- Two of these cushion the ends of travel of a robot's shoulder, one for each direction: 800 a year.
- Datum: an M8 thread, 14 mm deep, in the flat iron face that carries the block.
- Opposite that face, a lug on the frame comes to 102 mm at the end of the working range, and is then parallel to it. The lug swings about the shoulder's axis, which runs 260 mm to one side of the thread's axis, so in an overrun it tilts, and its edge far from the shoulder's axis comes nearest. It must not touch in normal work.
- Beside the thread's axis, iron walls stand 32 mm away on two adjoining sides: one toward the shoulder's axis, and one square to it, which ends about level with the thread's axis. The other two sides are open.
- An overrun at full speed and load brings an estimated 3.1 kJ. The iron faces must not meet, nor may the lug strike any metal fastening.
- After a full overrun the block is renewed on site with one hand tool.
- Oil mist and release agent.

Energy needs volume and travel, so the block fills most of the space: 54 × 58 mm at its foot and 100 mm high, which leaves 2 mm to the lug. If it is squeezed by 67 mm, the mean force is 3,100 J / 0.067 m = 46 kN, with a far higher peak at the end.

One M8 × 25 screw holds it, sunk deep. Rubber keeps little preload, so the screw has thread lock. It clamps a 13 mm floor, and its 8 mm head ends at 21 mm. With 33 mm of block left on the thread's axis, the lug has swung by 69 / 260 = 0.27 rad, or 15°. It stays 33 − 6.5 × tan 15° − 21 = 10 mm away from the edge of the 13 mm wide head, and squeezes the block's outer edge to 25 mm. The well is 14 mm wide at the bottom and 16 at the mouth, so a key reaches down.

Nitrile rubber stands the oil, and a two-part mould forms block and well together. The sides taper by 1° for release, and the corners are R7. Whether this rubber takes the full 3.1 kJ, bulging against the nearby walls, has to be tested.

CAD program (build123d, mm):

```python
"""Shoulder damper."""

import math
from collections import namedtuple
from build123d import *

X = Vector(1, 0, 0)
Z = Vector(0, 0, 1)
O = Vector(0, 0, 0)
Damper = namedtuple("Damper", "size high")
SHOULDER_DAMPER = Damper((54, 58), 100)
DAMPER_FLOOR = 13


def outline(plane, corners):
    """A sketch from corners (u, v) or (u, v, radius)."""
    points, bends = [Vector(*c[:2]) for c in corners], []
    for k, (p, corner) in enumerate(zip(points, corners)):
        r = corner[2] if len(corner) > 2 else 0
        back, ahead = (points[k - 1] - p).normalized(), (points[(k + 1) % len(points)] - p).normalized()
        half = math.radians(back.get_angle(ahead)) / 2
        bends.append([p + back * (r / math.tan(half)), p + (back + ahead).normalized() * (r / math.sin(half) - r), p + ahead * (r / math.tan(half))] if r else [p])
    edges = []
    for bend, after in zip(bends, bends[1:] + bends[:1]):
        if len(bend) > 1:
            edges.append(Edge.make_three_point_arc(*bend))
        if (after[0] - bend[-1]).length > 1e-6:
            edges.append(Edge.make_line(bend[-1], after[0]))
    return plane.location * Face(Wire(edges))


def spun(profile, way=Z, at=O, mode=Mode.ADD):
    """Revolves a (radius, height) profile about way."""
    radial = -Z if abs(way.Z) < 0.5 else X
    return revolve(outline(Plane(origin=at, x_dir=radial, z_dir=radial.cross(way)), profile), Axis(at, way), mode=mode)


def buffer(size, high):
    with BuildPart() as damper:
        with BuildSketch():
            RectangleRounded(*size, 7)
        extrude(amount=high, taper=1)
        spun([(0, 0), (4.3, 0), (4.6, DAMPER_FLOOR), (7, DAMPER_FLOOR), (8, high), (0, high)], mode=Mode.SUBTRACT)
    return damper.part


result = buffer(*SHOULDER_DAMPER)
```
